Mount an encoder on the back of a 22 mm motor, whose rear face is the datum. That face has two holes, 1.6 mm wide and 1.5 mm deep, 8.3 mm from the axis at 120 degrees either side of the cable side. A 14 mm notch there lets out a ribbon, 10.2 × 1.25 mm, which lies against a plastic saddle 1.5 mm inside the face and must be gripped.

Going back, a 6 mm magnet turns from 0.9 to 3.9 mm at up to 8,000 rpm. The sensor board, 13.6 mm across and 0.8 mm thick, has its front at 6.8 mm and two 1.1 mm holes at 5.5 mm radius, 48 degrees either side of the cables. The encoder's ribbon lies on the board's back, at 7.6 mm. A cap, 16 mm outside and 14.4 mm inside, stands at 3 mm and is open for 65 degrees either side of the cables at its lid, and 0.3 mm wider on each side at its rim. Oil mist is about. Quantity: 2,000 a year.

Pegs, posts and a cable grip in one piece call for moulding, in PBT-GF30, which stays stiff on a warm motor.

The base is a 22 × 3 mm disc with a 9 mm hole, which clears the magnet by 1.5 mm. Two 1.4 mm pegs place it on the motor, and glue holds it there against the push of the squeezed ribbon. It is cored 1.6 mm deep from the motor's side, to avoid thick sections that sink.

A tongue, 13.8 mm wide, closes the notch. Its bed stands 0.45 mm inside the face, so the ribbon has 1.05 mm of room and is squeezed by 0.2 mm. The tongue is cored as well, which leaves two ribs across the ribbon. Only the outer one grips, since the ribbon is still bending where it passes the inner one.

On the other side, three posts 3.8 mm high carry the board, and studs on two of them enter its holes. A 14.2 mm spigot centres the cap. Board and cap are glued on. Where the cap is open, a wall 4.6 mm high fills the gap up to the encoder's own ribbon.

CAD program (CadQuery, mm):

```python
"""Encoder base. z = 0 is the face on the motor, +z points into the motor and +x to the cables."""

import math
import cadquery as cq

BODY_D = 22
FLANGE_L = 5
HOUSING_L = 9.3
RING_L = 20.7
ADAPTER_L = 3
MOTOR_L = 48.5
ENCODER_L = 9.7
REAR_RIM = 2.3
BASE_L = 3
CAP_D = 16
MOULDED_PLAY = 0.2
END_PLAY = 0.1
OUTLET_W = 14
BOARD_T = 0.8
SADDLE_T = 0.8  # thickness of the motor's plastic saddle, under the ribbon
WALL, DRAFT = 0.8, 1
LID_T = 0.8
GAP_ANGLE = 65
BASE_BORE, POCKET_DEPTH, POCKET_RIM = 9, 1.6, 1.3
CAP_SPIGOT_L = 1.2
BASE_R = 0.6
INNER_R = 0.3
TONGUE_L, TONGUE_CORE = 3.5, (7, 1.2)
PEG_D, PEG_L, PEG_R, PEG_TURNS = 1.6, 1.2, 8.3, (120, 240)
POST_D = 1.8
POST_R = 5.5
POST_TURNS = (48, -48, 180)
STUD_D = 0.9
ENCODER_BOARD_D = 13.6
CORE_PITCH = 1.27
MOTOR_CORE_D = 1.25
GRIP = 0.2
MOTOR_GAP = MOTOR_CORE_D - GRIP  # between the motor's saddle and the base's tongue
MOTOR_COLOURS = ["#5a3020", "#b01e1e", "#e0641e", "#d8b020", "#3c9632", "#2450b4", "#46287d", "#4b4b58"]
Z_HOUSING = -FLANGE_L
Z_RING = Z_HOUSING - HOUSING_L
Z_ADAPTER = Z_RING - RING_L
Z_MOTOR = Z_ADAPTER - ADAPTER_L
Z_BASE = Z_MOTOR - MOTOR_L
Z_END = Z_BASE - ENCODER_L
Z_ENCODER_BOARD = Z_END + LID_T + CORE_PITCH
CAP_BORE = CAP_D - 2 * WALL


def polar(radius, degrees):
    return radius * math.cos(math.radians(degrees)), radius * math.sin(math.radians(degrees))


RIBBON_W = len(MOTOR_COLOURS) * CORE_PITCH + MOULDED_PLAY


def ring_sector(z, inner, outer, start, end, inset=0):
    """Outline of a piece of a ring at height z, with all its sides moved in by inset."""
    inner, outer = inner + inset, outer - inset
    middle = (start + end) / 2
    trim_in = math.degrees(math.asin(inset / inner))
    trim_out = math.degrees(math.asin(inset / outer))
    return (
        cq.Workplane("XY", origin=(0, 0, z))
        .moveTo(*polar(inner, start + trim_in))
        .lineTo(*polar(outer, start + trim_out))
        .threePointArc(polar(outer, middle), polar(outer, end - trim_out))
        .lineTo(*polar(inner, end - trim_in))
        .threePointArc(polar(inner, middle), polar(inner, start + trim_in))
        .close()
    )


LEDGE = Z_BASE - Z_ENCODER_BOARD  # from the base's front face to where the ribbon lies
PEGS = [polar(PEG_R, turn) for turn in PEG_TURNS]
POSTS = [polar(POST_R, turn) for turn in POST_TURNS]

base = (
    cq.Workplane("XY")
    .circle(BODY_D / 2)
    .extrude(-BASE_L)
    .edges("<Z")
    .fillet(BASE_R)
    .faces(">Z")
    .workplane(origin=(0, 0, 0))
    .hole(BASE_BORE)
)

# tongue that closes the motor's notch
tongue_h = REAR_RIM - SADDLE_T - END_PLAY
tongue = (
    cq.Workplane("XY")
    .circle((BODY_D - MOULDED_PLAY) / 2)
    .extrude(tongue_h)
    .intersect(
        cq.Workplane("XY")
        .center(BODY_D / 2, 0)
        .rect(2 * TONGUE_L, OUTLET_W - MOULDED_PLAY)
        .extrude(tongue_h)
    )
)
base = base.union(tongue)

# cored from the motor's side, but for the tongue and the pegs
pocket = (
    cq.Sketch()
    .circle(BODY_D / 2 - POCKET_RIM)
    .circle(BASE_BORE / 2 + POCKET_RIM, mode="s")
    .push(PEGS)
    .circle(PEG_D / 2 + WALL + MOULDED_PLAY, mode="s")
    .reset()
    .push([(BODY_D / 2, 0)])
    .rect(2 * (TONGUE_L + INNER_R), OUTLET_W + WALL, mode="s")
    .reset()
)
base = base.cut(cq.Workplane("XY").placeSketch(pocket).extrude(-POCKET_DEPTH))
base = base.edges(
    cq.selectors.BoxSelector(
        (-BODY_D, -BODY_D, -POCKET_DEPTH - 0.01),
        (BODY_D, BODY_D, -POCKET_DEPTH + 0.01),
    )
).fillet(INNER_R)

# its bed presses the ribbon to the motor's saddle
base = base.cut(
    cq.Workplane("XY", origin=(BODY_D / 2, 0, REAR_RIM - SADDLE_T - MOTOR_GAP))
    .box(BODY_D / 2, RIBBON_W, REAR_RIM, centered=(True, True, False))
)

# the tongue is cored too, which leaves two ribs across the ribbon
base = base.cut(
    cq.Workplane("XY", origin=(BODY_D / 2 - TONGUE_L / 2 - MOULDED_PLAY, 0, -POCKET_DEPTH))
    .slot2D(*TONGUE_CORE, 90)
    .extrude(POCKET_DEPTH + REAR_RIM)
)

base = base.union(
    cq.Workplane("XY").pushPoints(PEGS).circle((PEG_D - MOULDED_PLAY) / 2).extrude(PEG_L)
)

# wall under the ribbon
wall = ((ENCODER_BOARD_D + MOULDED_PLAY) / 2, CAP_D / 2, -GAP_ANGLE, GAP_ANGLE)
wall_inset = (LEDGE - BASE_L) * math.tan(math.radians(DRAFT))
base = base.union(
    cq.Workplane(
        obj=cq.Solid.makeLoft(
            [
                ring_sector(-BASE_L, *wall).val(),
                ring_sector(-LEDGE, *wall, inset=wall_inset).val(),
            ]
        )
    )
)

# spigot for the cap
spigot_r = (CAP_BORE - MOULDED_PLAY) / 2
base = base.union(
    ring_sector(-BASE_L, spigot_r - WALL, spigot_r, GAP_ANGLE + 15, 360 - GAP_ANGLE - 15)
    .extrude(-CAP_SPIGOT_L)
)

# posts for the board
base = base.union(
    cq.Workplane("XY", origin=(0, 0, -BASE_L))
    .pushPoints(POSTS)
    .circle(POST_D / 2)
    .extrude(BASE_L + BOARD_T - LEDGE, taper=DRAFT)
)
base = base.union(
    cq.Workplane("XY", origin=(0, 0, BOARD_T - LEDGE))
    .pushPoints(POSTS[:2])
    .circle(STUD_D / 2)
    .extrude(-BOARD_T)
)

result = base
```
